A plug-on light sensor for a toy robot needs a dark window over its light-sensing chip. Heights count from the module's back. The housing's ABS front lies between 12.8 and 15.0 mm and has a 12.6 mm round hole; on the same axis the chip stands 0.7 mm high on a circuit board whose top is at 5.8 mm. A diffuser film 0.25 mm thick has to be held between window and chip. Children will press the front, with up to 110 N in the safety test, and the window must not come loose in either direction. We build 10,000 sensors a year.

Smoked polycarbonate lets light through, resists knocks, and can be welded to the ABS housing by ultrasound. The part is round, so one simple mould makes it.

The lens is 12.4 mm across, leaving 0.1 mm all round in the hole, and stands 0.2 mm proud with a 0.6 mm chamfer. A shoulder 14.6 mm across bears against the back of the housing's front, so the window cannot be pulled out. It is welded there on a ring 13.6 mm in diameter and 0.5 mm wide. A 110 N push loads that ring with 110/(π × 13.6 × 0.5) = 5 MPa.

Below the shoulder a tube with a 1.2 mm wall reaches down round the chip and ends 0.5 mm above the board. If the weld gave way, the tube would land there. A ledge inside the tube takes the diffuser; it faces the board, so the film is glued to it.

The part in build123d (millimetres):

```python
"""Light window. Its shoulder is welded behind the housing's front, and its tube ends clear of the board, round the light-sensing chip."""

import math
from functools import cache
from build123d import *

DRAFT = 1
FIT = 0.1
SLOPE = math.tan(math.radians(DRAFT))
DIRECTOR_W, DIRECTOR_TIP, DIRECTOR_H = 0.5, 0.1, 0.4  # energy directors of the ultrasonic welds
MELT_H = (DIRECTOR_W + DIRECTOR_TIP) / 2 * DIRECTOR_H / FIT  # how far a director's melt fills the gap beside it
BOARD_T = 1
MODULE_T = 15
FRONT_T = 2.2
LENS_D = 12.4
LENS_PROUD = 0.2
LENS_EDGE = 0.6
LENS_TUBE_D, LENS_WALL = 14.6, 1.2
BOARD_Z = 4.8
BOARD_TOP, SHOULDER_Z = BOARD_Z + BOARD_T, MODULE_T - FRONT_T
WINDOW_FOOT = BOARD_TOP + 0.5
CAP_WALL = 1.5


def level(z):
    return Plane.XY.offset(z)


@cache
def ridge(width, radius, foot=DIRECTOR_W, tip=DIRECTOR_TIP, height=DIRECTOR_H):
    """Ridge that rises from z = 0 along a rounded square, or along a circle if the radius is half the width; an energy director unless it is sized otherwise."""
    with BuildPart() as part:
        for side, mode in ((1, Mode.ADD), (-1, Mode.SUBTRACT)):
            for z, across in ((0, side * foot), (height, side * tip)):
                with BuildSketch(level(z)):
                    if 2 * radius < width:
                        RectangleRounded(width + across, width + across, radius + across / 2)
                    else:
                        Circle(radius + across / 2)
            loft(ruled=True, mode=mode)
    return part.part


welded = True  # as it sits after welding, with the melt in the gap round the lens; the mould needs False, which draws the energy director instead

shoulder, top = SHOULDER_Z, MODULE_T + LENS_PROUD
lean = (shoulder - WINDOW_FOOT) * SLOPE
tube, lens = LENS_TUBE_D / 2, LENS_D / 2
with BuildPart() as window:
    with BuildSketch(Plane.XZ):
        with BuildLine():
            Polyline((0, top), (lens - LENS_EDGE, top), (lens, top - LENS_EDGE), (lens, shoulder), (tube, shoulder),
                     (tube + lean, WINDOW_FOOT), (tube + lean - LENS_WALL, WINDOW_FOOT), (tube - LENS_WALL, shoulder - LENS_WALL),
                     (lens - LENS_WALL, shoulder - LENS_WALL), (lens - LENS_WALL, top - CAP_WALL), (0, top - CAP_WALL), close=True)
        make_face()
    revolve(axis=Axis.Z)
    line, gap = lens + FIT + tube, LENS_D + FIT
    with Locations((0, 0, shoulder)):
        add(ridge(gap, gap / 2, FIT, FIT, MELT_H) if welded else ridge(line, line / 2))

result = window.part
```
